A strap pulls the back of the thigh forward when a walking exoskeleton lifts the leg. This pad goes between strap and thigh.

- The strap is 38 mm webbing, and its inner face follows an arc of 85.4 mm radius behind the thigh.
- Spread the pull of 157 N (40 N m at 255 mm below the hip) so that hours of walking don't mark the skin.
- It is worn over trousers in summer heat, so it must let some air to the surface and bear sweat and washing.
- No hard edge may press when the wearer sits.
- 10,000 a year are needed.

On bare webbing 120 mm long the pull would press with 157 / (120 × 38) = 0.034 MPa. The cushion is about 120 × 72 mm, but the webbing backs only 38 mm of its height, and 8 mm of soft foam spreads the pull by about its own thickness on each side. That makes 157 / (120 × 54) = 0.024 MPa, 30% less than on bare webbing. The pad is taller still, so that the webbing's edges stay well off the thigh.

It is moulded in foam, with its back already curved to 85.4 mm so that it lies on the strap without creasing. The cushion is 8 mm thick. Round it runs a 6 mm rim only 4 mm thick, which makes the whole pad 132 × 84 mm and lets the edge give way when the wearer sits. Corners of 18 mm and rounded front edges leave nothing sharp.

Staggered holes, 1.6 mm wide and 8 mm apart in each row, air the face. If they ended in the foam, 2.5 mm deep, the thigh would shut them and no air would come in. So they go right through the pad, 8 mm at the middle, and the rows above and below the webbing open to the air behind. They take only about 4% of the face, so the foam still carries the load. Straight pins in the tool can form them.

The model, in build123d:

```python
"""Rear pad."""

import math
from build123d import *

WEB_T = 1
STRAP_REAR_R = 87
REAR_PAD = (132, 84, 18, 4, 8)
PAD_RIM, PAD_EDGE_R = 6, 1.8
VENT_D, VENT_PITCH = 1.6, 8
FAR = 400


def sin(a):
    return math.sin(math.radians(a))


def cos(a):
    return math.cos(math.radians(a))


def tan(a):
    return math.tan(math.radians(a))


def polar(r, a):
    return r * cos(a), r * sin(a)


def outline(corners):
    """A face through corners (x, y) or (x, y, radius)."""
    points, ends, edges = [Vector(c[0], c[1]) for c in corners], [], []
    for k, c in enumerate(corners):
        p, r = points[k], c[2] if len(c) > 2 else 0
        a, b = (points[k - 1] - p).normalized(), (points[(k + 1) % len(points)] - p).normalized()
        half = a.get_angle(b) / 2
        ends.append((p + a * r / tan(half), p + (a + b).normalized() * (r / sin(half) - r), p + b * r / tan(half)) if r else (p, None, p))
    for k, (first, middle, last) in enumerate(ends):
        if middle is not None:
            edges.append(Edge.make_three_point_arc(first, middle, last))
        edges.append(Edge.make_line(last, ends[(k + 1) % len(ends)][0]))
    face = Face(Wire(edges))
    return face if face.normal_at().Z > 0 else -face


def oblong(w, h, r=0, x=0, y=0):
    return [(x + i * w / 2, y + j * h / 2, r) for i, j in ((-1, -1), (1, -1), (1, 1), (-1, 1))]


def prism(corners, z0, z1, taper=0, on=Plane.XY):
    """An outline drawn from z0 to z1, narrowing by taper degrees."""
    face = corners if isinstance(corners, Face) else outline(corners)
    with BuildPart() as part:
        extrude(on.offset(z0) * face, amount=abs(z1 - z0), dir=on.z_dir * math.copysign(1, z1 - z0), taper=taper)
    return part.part.solid()


def post(at, d, z0, z1, draft=0, on=Plane.XY):
    """A round of diameter d at z0 that widens by draft degrees toward z1."""
    plane = Plane(on.from_local_coords((*at, z0)), z_dir=on.z_dir * math.copysign(1, z1 - z0))
    h = abs(z1 - z0)
    return Solid.make_cone(d / 2, d / 2 + h * tan(draft), h, plane) if draft else Solid.make_cylinder(d / 2, h, plane)


def track(start, heading, run):
    """A path of straights (length) and bends (radius, degrees to the left), as legs (start, heading, length, turn)."""
    legs, p = [], Vector(*start)
    for item in run:
        length, turn = (item[0] * abs(math.radians(item[1])), item[1]) if isinstance(item, tuple) else (item, 0)
        legs.append((p, heading, length, turn))
        p, heading = spot(legs[-1:], length)
    return legs


def spot(legs, s, left=0):
    """Place and heading s along a track, and so far to its left."""
    for k, (p, heading, length, turn) in enumerate(legs):
        if s <= length or k == len(legs) - 1:
            swept = turn * s / length
            chord = 2 * length / math.radians(turn) * sin(swept / 2) if turn else s
            return p + Vector(*polar(chord, heading + swept / 2)) + Vector(*polar(left, heading + swept + 90)), heading + swept
        s -= length


def span(legs):
    return sum(leg[2] for leg in legs)


def beside(legs, left, s0=0, s1=None):
    """The track that runs to the left of another, between two of its places."""
    out, s = [], 0
    for _, _, length, turn in legs:
        a, b = max(s, s0), min(s + length, span(legs) if s1 is None else s1)
        if b - a > 1e-6:
            swept = turn * (b - a) / length
            out.append((*spot(legs, a, left), b - a - left * math.radians(swept), swept))
        s += length
    return out


def edges_of(legs):
    ends = [[spot([leg], leg[2] * f)[0] for f in (0, 0.5, 1)] for leg in legs]
    return [Edge.make_three_point_arc(*e) if leg[3] else Edge.make_line(e[0], e[2]) for leg, e in zip(legs, ends)]


def band(legs, right, left):
    """The face between two tracks beside this one."""
    a, b = edges_of(beside(legs, right)), edges_of(beside(legs, left))
    caps = [Edge.make_line(spot(legs, s, right)[0], spot(legs, s, left)[0]) for s in (0, span(legs))]
    face = Face(Wire([*a, caps[1], *reversed(b), caps[0]]))
    return face if face.normal_at().Z > 0 else -face


ALONG_Y = Plane((0, 0, 0), x_dir=(-1, 0, 0), z_dir=(0, 1, 0))


def arc_track(centre, r, sweep, middle):
    """A clockwise arc about a centre, sweep degrees long, with its middle in that direction."""
    return track(Vector(*centre) + Vector(*polar(r, middle + sweep / 2)), middle + sweep / 2 - 90, [(r, -sweep)])


def pad(legs, size, seams=()):
    """A moulded pad with its back on a track that passes through the origin heading +X: a thin rim, and cushions toward -Y."""
    w, h, r, rim_t, t = size
    with BuildPart() as part:
        for inset, deep, draft in ((0, rim_t, 1), (PAD_RIM, t, 3)):
            with BuildPart() as layer:
                add(prism(band(legs, -deep, -inset / PAD_RIM), -h, h))
                add(prism(oblong(w - 2 * inset, h - 2 * inset, r - inset), 0, -FAR / 8, draft, on=ALONG_Y), mode=Mode.INTERSECT)
                front = [f for f in layer.faces() if f.normal_at().Y < -0.5]
                fillet([e for e in layer.edges() if sum(e in f.edges() for f in front) == 1], PAD_EDGE_R * (1 + inset / 10))
        for x in seams:
            add(prism(oblong(2.4, h - 4 * PAD_RIM, 1.1, x), 0, -30, -6, on=ALONG_Y) - prism(band(legs, -rim_t - 1.5, 10), -h, h), mode=Mode.SUBTRACT)
    return part.part


LAYER = WEB_T + 0.1  # from one layer of webbing to the next
REAR_PAD_R = STRAP_REAR_R - LAYER - WEB_T / 2
REAR_PAD_BACK = arc_track((0, -REAR_PAD_R), REAR_PAD_R, 140, 90)

w, h, r, _, _ = REAR_PAD
vents = [((i + j % 2 / 2) * VENT_PITCH, j * VENT_PITCH / 2 * 1.5) for i in range(-8, 8) for j in range(-5, 6)]
vents = [(x, z) for x, z in vents if abs(x) < w / 2 - PAD_RIM - 5 - max(0, abs(z) - (h / 2 - r))]
with BuildPart() as part:
    add(pad(REAR_PAD_BACK, REAR_PAD))
    add([post(p, VENT_D, 1, -60, on=ALONG_Y) for p in vents], mode=Mode.SUBTRACT)  # right through, since the thigh would shut blind holes

result = part.part
```
